Please do the cover for a guitar pickup. It has to screen two coils from electrical hum, let the strings' magnetic field through, and look good, as it sits in full view under the player's hand.

Datum is the centre of the base plate's top face. The plate is 70 × 39 with 3.5 mm corners, is made of plated nickel silver, and must be joined electrically to the cover. Inside, the coils and their formers fill 66 × 35 up to 12.2 high, and a few leads reach 34.2 from the middle at the ends. Six M5 pole screws stand in a row 9 mm toward the bridge, 10.4 apart, with their tops at 13.1; a hexagon key must reach them. The pickup comes up through an opening of 71.5 × 40.5, and fretted strings can come down to 15 above the datum. Sweat and picks are the wear. 4,000 a year.

The cover must conduct but not be magnetic. Nickel silver does both, solders to the base, and carries weaker eddy currents than brass, so it dulls the treble less. A plastic cover would not screen.

It is drawn from 0.5 mm sheet, trimmed, pierced and plated. The outline matches the base at 70 × 39 mm, which leaves 0.75 mm all round in the opening. The 3.5 mm corners and the 2 mm radius around the top let the sheet draw without tearing.

At 12.9 mm high, its roof lies 0.2 mm over the coil formers, so they support it when a hand rests there. The leads clear the end walls by 0.3 mm.

Six holes of 5.6 mm give each pole screw 0.3 mm all round. The screws stand 0.2 mm proud, within the key's reach and well below the strings. Short solder tacks on the long sides join cover and base.

The model, in CadQuery:

```python
"""Humbucker cover."""

import cadquery as cq

POLE_HOLE = 5.6
HUM_POLE_PITCH = 10.4
HUM_ROW = 9
HUM_L = 70
HUM_W = 39
HUM_R = 3.5
HUM_EDGE_R = 2
HUM_T = 0.5
BOBBIN_H = 9
MAGNET = (60, 12.7, 3.2)
HUM_PLAY = 0.2
HUM_H = MAGNET[2] + BOBBIN_H + HUM_PLAY + HUM_T


def six(pitch):
    return [(i - 2.5) * pitch for i in range(6)]


def humbucker_shell(inset):
    return (
        cq.Workplane("XY")
        .box(
            HUM_L - 2 * inset,
            HUM_W - 2 * inset,
            HUM_H - inset,
            centered=(True, True, False),
        )
        .edges("|Z")
        .fillet(HUM_R - inset)
        .faces(">Z")
        .edges()
        .fillet(HUM_EDGE_R - inset)
    )


cover = (
    humbucker_shell(0)
    .cut(humbucker_shell(HUM_T))
    .faces(">Z")
    .workplane(origin=(0, 0, HUM_H))
    .pushPoints([(x, -HUM_ROW) for x in six(HUM_POLE_PITCH)])
    .hole(POLE_HOLE, HUM_H)
)

result = cover
```
